Cables enter and leave a crane's steel column, a tube of 241.3 mm with a 6.35 mm wall, through threaded ports that take a standard M20 x 1.5 gland or plug with up to 10 mm of thread and a head up to 29 mm across that must seal against splashing. Each port points straight out from the column's axis, and its sealing face must stand clear of a 6 mm weld round it; the lower one sits where the column bends with 52 MPa, again and again, so the port must make up for the wall that is cut away. Two go into each crane, 600 a year.

The wall alone is too thin and too round for a sealed M20 thread, so each port is a turned ring welded through it. S235 is easy to weld and to tap.

The ring is 38 mm across and 26 mm long. Its flat face lies 133 mm from the column's axis, 12 mm proud of the tube. A 6 mm fillet fits below it, and the 29 mm head of a gland seats fully.

The inner end reaches 6 to 7 mm past the wall. That length also pays for the hole: the ring's two sides have 18 x 26 = 468 mm², against 38 x 6.35 = 241 mm² cut from the wall. The M20 x 1.5 thread runs right through, which suits either fitting, and both ends have their edges broken to spare the cable.

The part in build123d (millimetres):

```python
"""Conduit socket. The origin is the middle of its sealing face, 133 from the column's axis; z points outward."""

from build123d import *

DOWN = (Align.CENTER, Align.CENTER, Align.MAX)
EDGE_BREAK = 0.5
SOCKET_D = 38
SOCKET_L = 26  # through the wall and 6 to 7 past it
ENTRY_THREAD = 20  # M20 x 1.5 cable entry, EN 60423


def ends(part):
    """The edges of a turned piece's two end faces."""
    levels = part.edges().group_by(Axis.Z)
    return levels[0] + levels[-1]


with BuildPart() as socket:
    Cylinder(SOCKET_D / 2, SOCKET_L, align=DOWN)
    Hole(ENTRY_THREAD / 2)
    chamfer(ends(socket), EDGE_BREAK)

result = socket.part
```
